A small child's soft waist belt carries a hip drive on the right, and cloth alone would let it twist. Design the stiff layer between the belt and its 1 mm cover cloth; it will be sewn in.

Datum: the hip axis. The belt's side is flat from 49 mm in front to 10 mm behind, then curves away with 56.5 mm radius in front and 37.5 mm behind. The belt spans 49 to about 140 mm above the axis, or from 33 mm up in front, with a flap 60 mm wide that is centred 6 mm in front of the axis and hangs to 24 mm below.

The drive's mount has four M3 threads on an 11 × 32 mm grid, centred 6 mm up a line that leans back 10°. It brings 5 Nm about the hip axis. A webbing foot, 14 × 21 mm, is sewn on 44 mm in front, from 98 mm upward, and pulls with 180 N, down and about 33° outward. Nothing hard may press on the child. Five a year.

The drive's 5 Nm has to spread into cloth, so the plate is narrow behind the mount and wide at the waist. A tongue 48 mm wide runs down the hanging flap. Above it the plate widens to about 107 mm and rises to 123 mm, which covers the whole webbing foot.

It is 3 mm ABS, cut flat and formed warm round the belt's two curves. Five a year don't justify a mould, and a flat plate would stand off the waist.

Four screws share the torque: 5 Nm over 4 × 16.9 mm is 74 N each. Their heads are countersunk from the child's side and sink 1.7 mm, so they lie flush behind the belt. The plate's own edges have only 3 mm of cloth between them and the child, and square ones would press through it. They are therefore rounded on the child's side, to 1 mm on the flat and 1.1 mm on the curves, while the plate is still flat.

Needles don't pass 3 mm of plastic well. Stitch holes of 2.5 mm therefore run 5 mm inside the edge at about 14 mm pitch, left out near the screws, with four more under the webbing foot.

The part in CadQuery (millimetres):

```python
"""Stiffener right."""

import math
import cadquery as cq

LEAN = 10  # the drives lean back on the belt
RIGHT = -1
SUNK_HEAD = {2.5: (5.6, 1.55, 1.5), 3: (6.72, 1.86, 2), 4: (8.96, 2.48, 2.5), 5: (11.2, 3.1, 3)}  # ISO 10642
CLEARANCE = {2: 2.4, 2.5: 2.9, 3: 3.4, 4: 4.5, 5: 5.5, 6: 6.6, 8: 9}
KEY_Y, KEY_GRID = (-16, 28), (11, 32)  # dovetail between belt and drive
BELT_T, BELT_HALF, BELT_FRONT, BELT_BACK, BELT_FRONT_R, BELT_BACK_R = 3, 77, -100, 46, 55, 36
BELT_HEM = 49
FLAP_TURN = 52
UNDER_TURN = 50
DROP_W = 60
DROP_END = -24
STIFFENER_T, STIFFENER_TOP, STIFFENER_HEAD, STIFFENER_BELLY = 3, 123, (-36, 21), (-56, 36)
STITCH_HOLE, STITCH_HOLE_PITCH, ANCHOR_STITCHES = 2.5, 14, (8, 10)  # in the stiffeners, round the edge and under the webbing foot
SIDE_ANCHOR_Y = -44
SIDE_ANCHOR_Z = 98
STITCH_INSET = 5
STIFFENER_EDGE = (1, 1.1)  # radius of the plate's edges on the child's side: on the flat and on the curves; they differ, so that the pieces join cleanly
HOOK_T = 1
WEB_FOOT = 21


def grid(dx, dy, x=0, y=0):
    return [(x + i * dx / 2, y + j * dy / 2) for j in (-1, 1) for i in (-1, 1)]


def pos(x, y, z=0):
    return cq.Location((x, y, z))


def rot(axis, angle):
    return cq.Location((0, 0, 0), axis, angle)


def rounded(corners):
    """A face through corners (x, y, radius)."""
    face = cq.Face.makeFromWires(cq.Wire.makePolygon([cq.Vector(x, y, 0) for x, y, _ in corners], close=True))
    for x, y, radius in corners:
        corner = min(face.Vertices(), key=lambda v: (v.Center() - cq.Vector(x, y, 0)).Length)
        face = face.fillet2D(radius, [corner])
    return face


def advance(at, radius, length):
    if radius:
        return at * pos(0, radius) * rot((0, 0, 1), math.degrees(length / radius)) * pos(0, -radius)
    return at * pos(length, 0)


def reaches(course):
    """Each straight and curve of a course: where it begins and ends along the course, its start and its radius."""
    at, s, found = course[0], 0, []
    for step in course[1:]:
        radius, length = (step[0], step[0] * math.radians(step[1])) if isinstance(step, tuple) else (0, step)
        found.append((s, s + length, at, radius))
        at, s = advance(at, radius, length), s + length
    return found


def on(course, s, height=0, out=0):
    """A place on the course: x along it, y up, z out to its right."""
    s0, _, at, radius = next(r for r in reaches(course) if s <= r[1] + 1e-6)
    return advance(at, radius, s - s0) * pos(0, -out, height) * rot((1, 0, 0), 90)


def over(course, out):
    """The course of a layer that lies so far to the right."""
    return [course[0] * pos(0, -out), *((step[0] + out, step[1]) if isinstance(step, tuple) else step for step in course[1:])]


def fanned(wire, middle, radius, reach):
    """An outline on a curve, carried along the curve's rays on to a plane at reach x radius from its centre."""
    edges = []
    for edge in wire:
        points = edge.positions([k / 8 for k in range(9)])
        a, b = points[0], points[-1]
        square = edge.geomType() == "LINE" and min(abs(a.x - b.x), abs(a.y - b.y)) < 1e-6
        spots = [cq.Vector(reach * radius * math.tan((p.x - middle) / radius), radius * (1 - reach), p.y) for p in points]
        edges.append(cq.Edge.makeLine(spots[0], spots[-1]) if square else cq.Edge.makeSpline(spots, parameters=[float(k) for k in range(9)]))
    return cq.Wire.assembleEdges(edges)


def laid(pattern, course, thickness):
    """A flat pattern (x along the course, y up) laid along the course, in a piece for each straight and curve."""
    box, solids = pattern.BoundingBox(), []
    low, high = box.ymin - 1, box.ylen + 2
    for s0, s1, at, radius in reaches(course):
        if min(s1, box.xmax) - max(s0, box.xmin) < 1e-4:
            continue
        middle = (s0 + s1) / 2
        faces = pattern.intersect(cq.Solid.makeBox(s1 - s0, high, 2, cq.Vector(s0, low, -1))).Faces()
        if radius:
            wall = (
                cq.Workplane("XY", origin=(0, radius, low))
                .circle(radius + thickness / 2)
                .circle(radius - thickness / 2)
                .extrude(high)
                .val()
            )
            for face in faces:
                fan = cq.Solid.makeLoft([fanned(face.outerWire(), middle, radius, reach) for reach in (0.2, 1.1 + thickness / radius)], True)
                solids.append(wall.intersect(fan).Solids()[0].moved(advance(at, radius, middle - s0)))
        else:
            place = at * pos(-s0, thickness / 2) * rot((1, 0, 0), 90)
            solids += [cq.Solid.extrudeLinear(face, cq.Vector(0, 0, thickness)).moved(place) for face in faces]
    return solids


def eased(piece):
    """A piece of the plate, rounded along its outline on the child's side, but not along the upright seams to the next piece."""
    inner = min(sorted(piece.Faces(), key=lambda face: face.Area())[-2:], key=lambda face: abs(face.Center().x))
    outline = [edge for edge in inner.Edges() if edge.BoundingBox().ylen > 0.1]
    return piece.fillet(STIFFENER_EDGE[inner.geomType() != "PLANE"], outline).Solids()[0]


KEY_SCREWS = grid(*KEY_GRID, y=sum(KEY_Y) / 2)


def sunk_hole(d, at, depth):
    """The tool for a countersunk hole from the child's side outwards."""
    across, _, _ = SUNK_HEAD[d]
    return (
        cq.Workplane(cq.Plane(origin=at, xDir=(0, 1, 0), normal=(0, 0, 1)))
        .polyline([(0, -1), (across / 2, -1), (across / 2, 0), (CLEARANCE[d] / 2, (across - CLEARANCE[d]) / 2), (CLEARANCE[d] / 2, depth), (0, depth)])
        .close()
        .revolve(360, (0, 0), (0, 1))
    )


BELT_FLAT = 2 * (BELT_HALF - BELT_FRONT_R)
BELT_SIDE = BELT_BACK - BELT_FRONT - BELT_FRONT_R - BELT_BACK_R
UNDER_R, FLAP_R = BELT_FRONT_R - BELT_T - HOOK_T, BELT_FRONT_R + BELT_T + HOOK_T
BELT = [advance(pos(-BELT_FLAT / 2, BELT_FRONT), UNDER_R, -UNDER_R * math.radians(UNDER_TURN)), (UNDER_R, UNDER_TURN), BELT_FLAT, (BELT_FRONT_R, 90), BELT_SIDE,
        (BELT_BACK_R, 90), 2 * (BELT_HALF - BELT_BACK_R), (BELT_BACK_R, 90), BELT_SIDE + BELT_T + HOOK_T, (BELT_FRONT_R, 90), BELT_FLAT, (FLAP_R, FLAP_TURN)]
HIP_FROM_FRONT = -BELT_FRONT - BELT_FRONT_R  # from the front end of the left side's straight to the hip axis; the right side's begins BELT_T + HOOK_T further forward
HIP_REACH = 7
STIFFENER = over(BELT, (BELT_T + STIFFENER_T) / 2)
HIP_ON = reaches(STIFFENER)[HIP_REACH][0] + (BELT_SIDE - HIP_FROM_FRONT)


def stiffener_pattern():
    """Wide at the waist, with a round head and a tongue that goes down behind the key."""
    (head, head_r), (front, rear), tongue = STIFFENER_HEAD, STIFFENER_BELLY, DROP_W / 2 - 6
    corners = [
        (-6 - tongue, DROP_END + 4, 16),
        (-6 + tongue, DROP_END + 4, 16),
        (-6 + tongue + 2, BELT_HEM - 8, 20),
        (rear, BELT_HEM + 16, 12),
        (head + head_r + 4, STIFFENER_TOP, head_r),
        (head - head_r - 10, STIFFENER_TOP, head_r),
        (front - 18, BELT_HEM + 6, 6),
        (-6 - tongue - 6, BELT_HEM - 2, 20),
    ]
    return rounded([(HIP_ON + RIGHT * s, h, r) for s, h, r in corners])


def key_holes():
    drive = pos(RIGHT * (BELT_HALF + BELT_T / 2), 0) * rot((1, 0, 0), -LEAN)
    return [cq.Vector(*(drive * pos(0, x, y)).toTuple()[0]) for x, y in KEY_SCREWS]


def stiffener_seam(pattern, pitch):
    """Places (along, up) of the stitches inside the stiffener's edge, from the rear end of the tongue's straight lower edge."""
    seam = pattern.outerWire().offset2D(-STITCH_INSET)[0]
    count = round(seam.Length() / pitch)
    lower = min(seam.Edges(), key=lambda edge: edge.Center().y)
    part = lower.Length() / seam.Length()
    start = min((part, 1 - part), key=lambda t: seam.positionAt(t).y)
    return [(p.x, p.y) for p in (seam.positionAt((start + k / count) % 1) for k in range(count))]


def stitch_holes(pattern):
    """Belt, stiffener and cover are sewn together through these, and so is the webbing foot."""

    def clear(s, h):
        place = cq.Vector(*on(STIFFENER, s, h).toTuple()[0])
        return min((place - at).Length for at in key_holes()) > SUNK_HEAD[3][0]

    anchor = grid(*ANCHOR_STITCHES, HIP_ON + RIGHT * SIDE_ANCHOR_Y, SIDE_ANCHOR_Z + WEB_FOOT / 2 - 1)
    return [*(at for at in stiffener_seam(pattern, STITCH_HOLE_PITCH) if clear(*at)), *anchor]


pattern = stiffener_pattern()
pieces = [eased(piece) for piece in laid(pattern, STIFFENER, STIFFENER_T)]
plate = pieces[0].fuse(*pieces[1:], tol=1e-4).clean()
stitches = [cq.Solid.makeCylinder(STITCH_HOLE / 2, 2 * STIFFENER_T).moved(on(STIFFENER, s, h, -STIFFENER_T)) for s, h in stitch_holes(pattern)]

result = cq.Workplane(obj=plate.cut(*stitches))
for at in key_holes():
    result = result.cut(sunk_hole(3, at, STIFFENER_T + 1))
```
